- Yearly need: 200.
- Job: drive the toothed slewing ring that turns a loaded rack on a transport vehicle.
- Datum: the shoulder of the gearbox shaft, which points up.
- Shaft: 22 mm, ending 32 mm up, with a key 6 mm wide and 28 long, 2.5 mm proud. A washer and an M8 screw in its end hold the part down.
- Ring: 140 teeth, module 2.5, 20° pressure angle, axis 200 mm away, teeth from 10 to 32 mm up.
- The lowest 5 mm stand inside a 60 mm bore. The turning deck passes 40 mm up.
- Load: 64 N m at peak, both ways, at up to 70 rpm.
- Greased, indoors, under a guard.

The 200 mm centre distance and the ring's 140 teeth leave 20 teeth for the pinion, a pitch circle of 50 mm. That is enough to avoid undercut at 20°. The tips reach 55 mm, so they turn freely in the 60 mm bore.

I make it 32.3 mm long, slightly more than the shaft. It then stands on the shoulder, covers all 22 mm of the ring's teeth and ends 0.3 mm proud of the shaft. Flush is not enough for the washer to clamp it: if the shaft comes out slightly longer than the pinion, the washer seats on the shaft and leaves the pinion loose. Standing proud, the pinion takes the washer first, as long as the shaft is less than 0.3 mm over length. The washer and the screw's head, 6.4 mm together, then end 38.7 mm up, still under the deck. It also gives the long key its full bearing: 64 N m at 11 mm is 5.8 kN, or about 106 MPa on the key's straight 22 mm.

On the teeth, 64 / 0.025 = 2.6 kN gives some 150 MPa at the root, reversing. That calls for case-hardened 16MnCr5, hobbed, then ground in the bore and on both faces. Over the keyway, 8 mm of metal remains below the tooth roots.

The model, in build123d:

```python
"""Turn pinion."""

import math
from functools import cache
from build123d import *

SIDES = (1, -1)
LEAD_IN = 0.5


def polar(radius, angle, centre=(0, 0)):
    return (centre[0] + radius * math.cos(math.radians(angle)), centre[1] + radius * math.sin(math.radians(angle)))


def bolt_circle(diameter, count, start=0, centre=(0, 0)):
    return [polar(diameter / 2, start + 360 * k / count, centre) for k in range(count)]


LENGTH = 1040
SMALL_MOTOR = dict(frame=60, pilot=50, circle=70, screw=5, shaft=14, key=5, reach=30, length=130)  # 400 W
TURN_REDUCER = dict(motor=SMALL_MOTOR, frame=70, ratio=40, drop=45, arm=55, nose=60, nose_l=13, bolts=bolt_circle(82, 4, 45), screw=6, shaft=22, shoulder=15, key=6, tip=(8, 19))
KEYWAY = {5: (3, 2.3), 6: (3.5, 2.8), 8: (4, 3.3)}  # depth in shaft and hub, DIN 6885
MODULE = 2.5
BACKLASH = 0.12
PINION_W = 32  # as long as the shaft
PINION_PROUD = 0.3  # beyond the shaft's end, so that the washer clamps the pinion
GEAR_HOLE = 25
TURN_PINION_TEETH = 20


def holes(points, d, plane=Plane.XY, depth=None):
    """Round holes at points of a plane: right through, or so deep under it."""
    with BuildSketch(plane) as circles:
        with Locations(*points):
            Circle(d / 2)
    extrude(circles.sketch, amount=-(depth or LENGTH), both=not depth, mode=Mode.SUBTRACT)


def lead_in(part, z, *diameters):
    """Chamfers the mouths of the bores of these diameters at height z."""
    mouths = part.edges().filter_by(GeomType.CIRCLE).filter_by_position(Axis.Z, z - 0.01, z + 0.01)
    chamfer([e for e in mouths if any(abs(2 * e.radius - d) < 0.01 for d in diameters)], LEAD_IN)


@cache
def toothed(teeth):
    """An involute spur wheel of 20 degrees, with a tooth on +x."""
    pitch = MODULE * teeth / 2
    base, root, tip = pitch * math.cos(math.radians(20)), pitch - 1.25 * MODULE, pitch + MODULE
    roll = lambda r: math.sqrt(max(r * r / base**2 - 1, 0)) - math.acos(min(base / r, 1))
    half = lambda r: math.degrees((math.pi * MODULE / 2 - BACKLASH) / (2 * pitch) + roll(pitch) - roll(r))
    low = max(base, pitch - MODULE)
    foot, step, edges = half(low) + math.degrees(0.15 * MODULE / root), 360 / teeth, []
    for k in range(teeth):
        at = lambda r, angle: Vector(polar(r, k * step + angle))
        for s in SIDES:
            edges.append(Edge.make_three_point_arc(*[at(r, s * half(r)) for r in (low, pitch, tip)]))
            edges.append(Edge.make_line(at(root, s * foot), at(low, s * half(low))))
        edges.append(Edge.make_line(at(tip, -half(tip)), at(tip, half(tip))))
        edges.append(Edge.make_line(at(root, foot), at(root, step - foot)))
    outline = Face(Wire(edges))
    return outline if outline.normal_at().Z > 0 else -outline


teeth = TURN_PINION_TEETH
width = PINION_W + PINION_PROUD
bore = TURN_REDUCER["shaft"]
key = TURN_REDUCER["key"]
windows = ()

with BuildPart() as gear:
    extrude(toothed(teeth), amount=width)
    holes([(0, 0)], bore)
    lead_in(gear.part, 0, bore)
    lead_in(gear.part, width, bore)
    Box(bore / 2 + KEYWAY[key][1], key, width, align=(Align.MIN, Align.CENTER, Align.MIN), mode=Mode.SUBTRACT)
    if windows:
        holes(windows, GEAR_HOLE)

result = gear.part
```
